Inside a model submarine a servo's horn drives an equal crank below it, both 20 mm long with their axes 50 mm apart, one straight above the other. This piece couples their pins. Each pin is a brass journal 4.94 mm across and 2.2 mm long, between an 8 mm shoulder and a 7 mm washer. The cranks point forward and swing to ±50° at the stops; a deck plate halfway up has its edge 5.5 mm ahead of the line through the two axes. The servo peaks at 0.9 N·m and is driven to ±45°. The air is damp, and any slack shows as thruster wobble. Build quantity is 10 a year.

At 45° the effective crank is 20 × cos 45° = 14.1 mm, so 0.9 N·m puts 64 N through the link. That is little, and a flat strip will do. I have it laser-cut from 1.9 mm stainless 304, which needs no coating in damp air. On a 2.2 mm journal it keeps 0.3 mm of side play and can't be clamped by the washer.

The eyes are 50 mm apart, equal to the axes, so horn and crank stay parallel. They are drilled and reamed together to 5 mm, because a laser edge is too rough for a bearing with 0.06 mm of play.

The strip is 9 mm wide with round ends, which leaves 2 mm beside each eye: 64 / (4 × 1.9) = 8 MPa. At 50° the pins stand 12.9 mm ahead of the axes, and half the width brings the edge to 8.4 mm, so it passes the deck by 2.9 mm.

The part in build123d (millimetres):

```python
"""Tilt link."""

from build123d import *

TILT_Z = 6
SERVO_OFFSET = 10
SERVO_Z = 66
LINK_EYE, LINK_WIDTH, LINK_THICK = 5, 9, 1.9
HORN_Z = SERVO_Z - SERVO_OFFSET
LINK_LENGTH = HORN_Z - TILT_Z

with BuildPart() as link:
    with BuildSketch():
        SlotCenterToCenter(LINK_LENGTH, LINK_WIDTH)
        with GridLocations(LINK_LENGTH, 1, 2, 1):
            Circle(LINK_EYE / 2, mode=Mode.SUBTRACT)
    extrude(amount=LINK_THICK)

result = link.part
```
